- A shaft-mounted reducer would spin round with its shaft; this bracket holds the end of its torque arm.
- Datum: the drive axis, which runs across the machine.
- The arm's M10 bolt is parallel to that axis, 100 mm straight below. It must be free to settle about 3 mm up or down, as the frame is welded.
- A 28 mm washer bears on the bracket's face round the bolt.
- Support: the rear face of a 40 mm square tube with 5 mm corners. The face is 68 mm ahead of the datum, its middle 60 mm below.
- Load: 1,150 N, fore or aft, acting 13 mm to the side of the bracket's face.
- Nothing may hang lower than 140 mm below the datum.
- Needed: 200 a year, for outdoor machines.

The bolt needs freedom up and down but none fore and aft, so the eye is an upright slot of 17 x 11 mm. It gives 3.5 mm each way and still takes the arm's push on its sides.

The bracket is a flat 8 mm plate of S355, laser-cut and welded edge-on to the tube. Its root is 30 mm high, which is the flat between the tube's corners. From there it slopes down to a 40 mm wide end that backs the whole washer and stops 120 mm below the axis.

The root is the weakest section. The force acts 40 mm below its middle (38 MPa) and 17 mm beside the plate's centre (61 MPa), and pulls directly (5 MPa). Together that is about 104 MPa, well within S355. The free corners are rounded to 12 mm.

The model, in OpenSCAD:

```openscad
// Reducer bracket, drawn in the machine's side view: x to the rear, y up. The drive axis is at x 473, y 240.

$fn = 96;

WHEEL_Z = 240;  // height of the drive axis
SPROCKET_Y = 473;
CLEAR = [[3, 3.4], [5, 5.5], [6, 6.6], [8, 9], [10, 11], [12, 13], [16, 17.5]];
BEAM = 40;
TUBE_R = 5;
FRAME_Z = 180;
REAR_BEAM_Y = 385;
HEAVY_PLATE = 8;
ARM_L = 100;
ARM_BOLT = 10;
ARM_SLOT = 17;
BRACKET_R = 20;
CORNER_R = 12;

front = REAR_BEAM_Y + BEAM / 2;
root = BEAM / 2 - TUBE_R;
eye = WHEEL_Z - ARM_L;

// Rounded at the eye, sharp at the front edge
module outline() {
    low = [front, FRAME_Z - root];
    high = [front, FRAME_Z + root];
    hull() {
        offset(r = CORNER_R) offset(delta = -CORNER_R)
            polygon([
                low,
                [SPROCKET_Y - BRACKET_R, eye - BRACKET_R],
                [SPROCKET_Y + BRACKET_R, eye - BRACKET_R],
                [SPROCKET_Y + BRACKET_R, eye + BRACKET_R],
                high
            ]);
        polygon([low, [SPROCKET_Y, eye], high]);
    }
}

module slot(length, width) {
    hull()
        for (side = [-1, 1])
            translate([0, side * (length - width) / 2])
                circle(d = width);
}

module bracket() {
    linear_extrude(height = HEAVY_PLATE)
        difference() {
            outline();
            translate([SPROCKET_Y, eye])
                slot(ARM_SLOT, lookup(ARM_BOLT, CLEAR));
        }
}

bracket();
```
